- Job: hold the axle clamp of one drive wheel below the steel base plate of a floor-cleaning robot.
- Datum: centre of the level seat on which the clamp bears from below; x rearward, y outboard, z up.
- Base plate: its underside is at z 98.65.
- Clamp: 66 mm along x, 56 along y. Four M8 screws come up at x ±23, y ±17 and reach z 10. Two 5 mm locating pins come up at x ±23, y 0 and reach z 8.
- Wheel: centre at y 64, floor at z -125, inner tyre face at y 36.
- A chassis rail's face is at y -80.65. Keep within 75 mm fore and aft.
- Loads at the floor: 1,200 N upward, 500 N fore and aft.
- Wet floors with detergent. 600 a year.

The clamp needs a flat seat with strong threads, about 100 mm below the plate. A U-channel gives both in one piece: laser cut from 7.94 mm S235, bent twice, and welded to the base plate by its upper edges.

The gauge comes from the screws. M8 wants about one diameter of thread, and 7.94 mm gives it without nuts, which nobody could reach behind the wheel. The channel is 114 mm wide. Its bends have a 10 mm inner radius, which leaves 78 mm of flat below for the 66 mm clamp. It is 110.65 mm long and stops 6 mm short of the tyre.

The drive force makes 500 × 0.125 = 62 N m at the seat. If one line of holes took it all, the stress there would be 66 MPa. The wheel's load, 64 mm outboard, adds about 60. Together they are about half the yield of 235.

The threads are cut after bending. The pin holes are 5.1 mm, to set the wheel's toe. Powder coat keeps off the wet, with threads and seat masked.

The model, in build123d:

```python
"""Axle hanger."""

from build123d import *

Z = Vector(0, 0, 1)
SIDES = (-1, 1)  # left, right
CUT = Mode.SUBTRACT
LIGHT = 1.9
MEDIUM = 2.66
STOUT = 3.42
HEAVY = 6.35
THICK = 7.94
SILL = 230
DECK_TOP = SILL - HEAVY
RAIL_Y = 77
HANGER_HALF, HANGER_Y, HANGER_Z = 57, 194, 125
CLAMP_Y = 164
CLAMP_BOLTS = (46, 34)
DOWEL_D = 5


def corners(w, h):
    return [(a * w / 2, b * h / 2) for a in SIDES for b in SIDES]


def outline(points, r=0):
    """A polygon with corners of radius r; a third number is that corner's own radius."""
    with BuildSketch() as sketch:
        Polygon(*[p[:2] for p in points], align=None)
        for p in points:
            if radius := p[2] if len(p) > 2 else r:
                fillet(sketch.vertices().sort_by_distance((*p[:2], 0))[0], radius)
    face = sketch.sketch.face()
    return face if face.normal_at().Z > 0 else -face


def folded(path, t, radius):
    """The section of a sheet that lies to the left of path, with bends of an inner radius, or of one for each."""
    points = [Vector(p) for p in path]
    ways = [(b - a).normalized() for a, b in zip(points, points[1:])]
    near, far = [(*path[0], 0)], [(*tuple(points[0] + Z.cross(ways[0]) * t)[:2], 0)]
    for p, a, b, r in zip(points[1:], ways, ways[1:], radius if isinstance(radius, list) else [radius] * len(path)):
        left, q = a.cross(b).Z > 0, p + Z.cross(a + b) * (t / (1 + a.dot(b)))
        near.append((p.X, p.Y, r + t * left))
        far.append((q.X, q.Y, r + t * (not left)))
    return outline(near + [(*path[-1], 0), (*tuple(points[-1] + Z.cross(ways[-1]) * t)[:2], 0)] + far[::-1])


def raised(face, span, place=Location(), mode=Mode.ADD, taper=0):
    """Extrudes a sketch between two heights of a place."""
    return extrude(place * Pos(0, 0, span[0]) * face, span[1] - span[0], dir=Plane(place).z_dir, taper=taper, mode=mode)


def across(face, y, mode=Mode.ADD):
    """Extrudes a side view (x, z) between two values of y."""
    return raised(face, (-y[1], -y[0]), Plane.XZ.location, mode)


def boss(d, span, places=(Location(),), mode=Mode.ADD):
    """Cylinders between two heights of each place, or of each point (x, y)."""
    places = [p if isinstance(p, Location) else Pos(*p) for p in places]
    add([p * Pos(0, 0, min(span)) * Solid.make_cylinder(d / 2, abs(span[1] - span[0])) for p in places], mode=mode)


def bore(d, span, places=(Location(),)):
    boss(d, span, places, CUT)


DOWEL_HOLES = [(s * CLAMP_BOLTS[0] / 2, 0) for s in SIDES]
BEND_R = {LIGHT: 2, MEDIUM: 3, STOUT: 4, HEAVY: 8, THICK: 10}

top = DECK_TOP - HANGER_Z
with BuildPart() as p:
    across(folded([(-HANGER_HALF, top), (-HANGER_HALF, 0), (HANGER_HALF, 0), (HANGER_HALF, top)], THICK, BEND_R[THICK]), (RAIL_Y + HEAVY - CLAMP_Y, HANGER_Y - CLAMP_Y))
    bore(8, (-1, THICK + 1), corners(*CLAMP_BOLTS))
    bore(DOWEL_D + 0.1, (-1, THICK + 1), DOWEL_HOLES)

result = p.part
```
